- Raises a motor's power receptacle above the rear shield and houses the spare length of its leads.
- Datum: the shield's flat pad, height 0, centred on the receptacle's axis.
- Pad: opening of 29 mm; four M3 threads on a 29.4 mm square.
- Receptacle on top: flange 38 mm square and 3 mm thick, same hole square; rear barrel 28.6 mm, 6 mm long, with solder cups 4 mm beyond it.
- Four leads, 2 mm across and 60 to 90 mm long, fold up inside the block and the opening below.
- An O-ring of 30 x 1.5 mm seals each end, IP65.
- The block is in the earth path from receptacle to shield.
- The flange may sit at most 32 mm above the pad.
- 20,000 a year.

A short square tube does all of this, and die-cast A380 makes it to size with no machining.

It is 20.5 mm high. The barrel and cups take 10 mm of that, so 10.5 mm stays free above the pad for the folded leads. The foot is 38.2 mm square, and 1 degree of draft brings the top to about 37.5 mm, close to the flange's outline.

The bore narrows from 30.4 mm at the foot to 29.2 mm at the top, where it passes the 28.6 mm barrel. A rebate at each end, 33.2 mm across and 1.2 mm deep, squeezes the 1.5 mm O-ring by a fifth. Metal then meets metal outside the ring, and these faces stay free of paint for the earth path.

Four holes take the receptacle's own long M3 screws, so the block needs no threads. They taper from both ends to 3.4 mm in the middle, so core pins from both die halves can draw.

The model, in CadQuery:

```python
"""Connector block."""

import cadquery as cq

CLEARANCE = {2.5: 2.9, 3: 3.4, 4: 4.5, 5: 5.5}
BLOCK = 38.2
BLOCK_R = 4
BLOCK_H = 20.5
BLOCK_BORE = 29.2  # at its top
BLOCK_REBATE = (33.2, 1.2)  # at each end, so that the block bears on bare metal and is earthed
POWER = dict(flange=38, thick=3, holes=29.4, thread=31.75, pitch=25.4 / 18, height=19, bore=27.6, barrel=28.6, pin_circle=13, pins=4, middle_pin=False, pin_d=2.4)


def pinwheel(x, y):
    return [(x, y), (-y, x), (-x, -y), (y, -x)]


def square_of(side):
    return pinwheel(side / 2, side / 2)


block = (
    cq.Workplane("XY")
    .placeSketch(cq.Sketch().rect(BLOCK, BLOCK).vertices().fillet(BLOCK_R))
    .extrude(BLOCK_H, taper=1)
)
block = block.cut(cq.Workplane(obj=cq.Solid.makeCone(BLOCK_BORE / 2 + 0.6, BLOCK_BORE / 2, BLOCK_H)))

for z, direction in ((0, 1), (BLOCK_H, -1)):
    rebate = cq.Solid.makeCone(
        BLOCK_REBATE[0] / 2 + 0.1,
        BLOCK_REBATE[0] / 2,
        BLOCK_REBATE[1],
        pnt=cq.Vector(0, 0, z),
        dir=cq.Vector(0, 0, direction),
    )
    block = block.cut(cq.Workplane(obj=rebate))

hole_r = CLEARANCE[3] / 2
hole = (
    cq.Workplane("XZ")
    .polyline([(0, 0), (hole_r + 0.35, 0), (hole_r, BLOCK_H / 2), (hole_r + 0.35, BLOCK_H), (0, BLOCK_H)])
    .close()
    .revolve(360, (0, 0, 0), (0, 1, 0))
)
for x, y in square_of(POWER["holes"]):
    block = block.cut(hole.translate((x, y, 0)))

result = block
```
